This housing looks down at the playing field from a projector's metal brow. Datum: x = 0 in the middle, z = 0 at its root, z out along its slope, y = 0 at its upper face.

It leaves through an opening 143 wide that allows 47 of depth. A metal tab lies under its lower face, with two 4.5 holes at x = ±22, z = 24 for M4 screws, whose nuts sit inside the housing.

On the middle of its depth it holds:
- a camera board, 32 square, holes on 28 x 28, front at z = 35; the lens is 18 across and ends at z = 62;
- two lamp boards, 32 x 35, centred at x = ±34, two holes each, 28 apart across the depth, fronts at z = 43.5. Their light must spread sideways freely;
- a 2 mm dark window in front, 36 high, bent to 163.5 inside, 125 across, with a 20 mm hole for the lens;
- off that middle, a radio aerial, 30 x 10, stuck flat inside the upper wall at x = 45, z = 24.

It gets knocked and wiped. 400 a year.

The aerial has to work out of a metal head, so the housing is plastic. It has eight posts, a curved face and a visible skin. ABS moulded with 1° of draft gives all that in one shot, ready to wipe, and the back stays open for the boards.

It is 140 x 46 at the root, which clears the opening's width by 1.5 a side and its depth by 1 in all. Walls are 2.2, and 1.6 behind the window. The front is curved to 166, with a recess that sinks the window 0.5 below a rim 3.3 wide above, 3.6 below and 5.8 at the ends, its rounding included. Flat knocks land on the rim; a ball or a corner can still reach the window. The face passes z = 63.8 at the middle of the lens, so the lens tip stays behind it.

Behind the window is a 20 mm hole for the 18 mm lens, and two openings of 43 x 23, wider than the lamp boards, for the light. The posts end at the boards' fronts and have 1.8 holes for tapping screws. Two 4.5 holes, drilled after moulding, meet the tab. The upper face has a shallow recess, 20 x 5, which lies across the mould's pull and needs a slide.

The model, in CadQuery:

```python
"""Pod."""

import math
import cadquery as cq

SIDES = (1, -1)
CLEAR = {3: 3.4, 4: 4.5, 5: 5.5, 6: 6.6}
DRAFT = 1
POD_W = 140
POD_L = 61
POD_D = 46
POD_WALL = 2.2
POD_ARC_R, POD_SPLAY, POD_RIM, POD_SINK, POD_EDGE_R = 166, 7, 5, 0.5, 2.5
STATUS_AT, STATUS_W, STATUS_H, STATUS_DEPTH = 53, 20, 5, 0.6
POD_SCREW_X = 22
POD_SCREW_Z = 24
WINDOW_T = 2
WINDOW_ANGLE = 22.5
LENS_HOLE_D = 20
POD_BOARD_PITCH = 28
CAMERA_Z = 35
LAMP_X = 34
LAMP_Z = 43.5
POST_D, POST_HOLE, LAMP_OPENING, LAMP_OPENING_X = 4.4, (1.8, 6), (43, 23), 38.5


def grid(pitch, centre=(0, 0)):
    return [(centre[0] + i * pitch[0] / 2, centre[1] + j * pitch[1] / 2) for i in SIDES for j in SIDES]


def cones(spots, bottom_r, top_r, height):
    """Upright cones that stand on those spots."""
    cone = cq.Solid.makeCone(bottom_r, top_r, height)
    return cq.Workplane("XY").pushPoints(spots).eachpoint(lambda loc: cone.moved(loc))


splay, draft = math.radians(POD_SPLAY), math.radians(DRAFT)
POD_ARC = cq.Plane(
    origin=(0, -POD_ARC_R * math.sin(splay), POD_L - POD_ARC_R * math.cos(splay)),
    xDir=(1, 0, 0),
    normal=(0, -math.cos(splay), math.sin(splay)),
)
POD_FLOOR = cq.Plane(origin=(0, -POD_D, 0), xDir=(1, 0, 0), normal=(0, -math.cos(draft), math.sin(draft)))
POD_SCREW_HOLES = [(s * POD_SCREW_X, POD_SCREW_Z) for s in SIDES]
STATUS = cq.Plane(
    origin=(0, -STATUS_AT * math.sin(draft), STATUS_AT * math.cos(draft)),
    xDir=(1, 0, 0),
    normal=(0, math.cos(draft), math.sin(draft)),
)
CAMERA_HOLES = [(x, y, CAMERA_Z) for x, y in grid((POD_BOARD_PITCH, POD_BOARD_PITCH), (0, -POD_D / 2))]
LAMP_HOLES = [(x, y, LAMP_Z) for x, y in grid((2 * LAMP_X, POD_BOARD_PITCH), (0, -POD_D / 2))]
WINDOW_H, WINDOW_R = POD_D - 2 * POD_RIM, POD_ARC_R - POD_SINK - WINDOW_T


def pod_sector(outer, inner, angle, low, high, flare=0):
    """Part of a ring about the axis of the pod's curved face, in that axis's own place."""
    return (
        cq.Workplane("XZ")
        .polyline([(inner, low), (outer, low - flare), (outer, high + flare), (inner, high)])
        .close()
        .revolve(2 * angle, (0, 0, 0), (0, 1, 0))
        .rotate((0, 0, 0), (0, 0, 1), 90 - angle)
    )


def pod_form(wall, arc_r, edge_r):
    """The pod's drafted form, less that wall, up to a curved face."""
    return (
        cq.Workplane("XY", origin=(0, -POD_D / 2, 0))
        .rect(POD_W - 2 * wall, POD_D - 2 * wall)
        .extrude(2 * POD_L, taper=DRAFT)
        .intersect(cq.Workplane(POD_ARC).circle(arc_r).extrude(2 * POD_D, both=True))
        .edges("not <Z")
        .fillet(edge_r)
    )


def pod_moulding():
    # posts for the boards
    posts = cones(CAMERA_HOLES + LAMP_HOLES, POST_D / 2, POST_D / 2 + 0.3, 30)
    room = pod_form(POD_WALL, WINDOW_R - 1.6, 1).cut(posts)

    window = pod_sector(
        POD_ARC_R + 1, WINDOW_R, WINDOW_ANGLE + 0.1, POD_RIM - 0.2, POD_RIM + WINDOW_H + 0.2, 0.55
    )
    window = cq.Workplane(obj=window.val().moved(cq.Location(POD_ARC)))

    inside = cq.Workplane("XY", origin=(0, -POD_D / 2, CAMERA_Z))
    lens_hole = inside.circle(LENS_HOLE_D / 2).extrude(POD_L)
    lamp_openings = (
        inside.rarray(2 * LAMP_OPENING_X, 1, 2, 1)
        .rect(*LAMP_OPENING)
        .extrude(POD_L)
        .edges("|Z")
        .fillet(3)  # behind the window
    )

    # moulded screw holes that narrow with depth
    hole_d, hole_depth = POST_HOLE
    hole_end_r = hole_d / 2 - hole_depth * math.tan(math.radians(0.6 * DRAFT))
    post_holes = cones(CAMERA_HOLES + LAMP_HOLES, hole_d / 2, hole_end_r, hole_depth)

    # the shallow recess in the upper face
    status = cq.Workplane(STATUS).slot2D(STATUS_W, STATUS_H).extrude(-STATUS_DEPTH)

    return (
        pod_form(0, POD_ARC_R, POD_EDGE_R)
        .cut(room)
        .cut(window)
        .cut(lens_hole)
        .cut(lamp_openings)
        .cut(post_holes)
        .cut(status)
    )


screw_holes = cq.Workplane(POD_FLOOR).pushPoints(POD_SCREW_HOLES).circle(CLEAR[4] / 2).extrude(-(POD_WALL + 1))
pod = pod_moulding().cut(screw_holes)

result = pod
```
